Five small toothed-belt pulleys in a robot arm each have a flange on one side only. This piece holds the pulley on its shaft and keeps the belt from running off the open side.

- Pulley: 30.7 mm across the teeth. The belt's back runs at 33.7 mm diameter.
- The shaft ends 0.5 mm below the pulley's end face and has an M3 thread in its centre.
- A cover stands 3.5 mm above the pulley's end face, and the screw's 1.65 mm head must fit below it too.
- The nearest wall is 27.5 mm from the shaft's centre.
- It turns at up to 5,900 rpm, and the belt's edge rubs on it lightly.
- Closed, dry belt rooms; 2,000 a year.

One disc can do both jobs. It is 35 mm across, so it stands about 0.65 mm above the belt's back all round and the belt can't climb over it. It also stays well clear of the wall.

Thickness is limited by the cover. With 1 mm of sheet and the 1.65 mm screw head, 0.85 mm remains free. The 3.4 mm hole fits the M3 screw. Since the shaft ends below the pulley's face, the disc bears on the pulley and holds it on.

Stainless steel 304 needs no coating, which the belt would rub off. The disc is laser cut and then tumbled, because a sharp burr would fray the belt's edge.

CAD program (CadQuery, mm):

```python
"""Pulley washer."""

import cadquery as cq

CLEAR = {3: 3.4, 4: 4.5, 5: 5.5, 6: 6.6, 8: 9, 12: 13, 16: 18}
PULLEY_RIM = 35
WASHER_T = 1

result = (
    cq.Workplane("XY")
    .circle(PULLEY_RIM / 2)
    .circle(CLEAR[3] / 2)
    .extrude(WASHER_T)
)
```
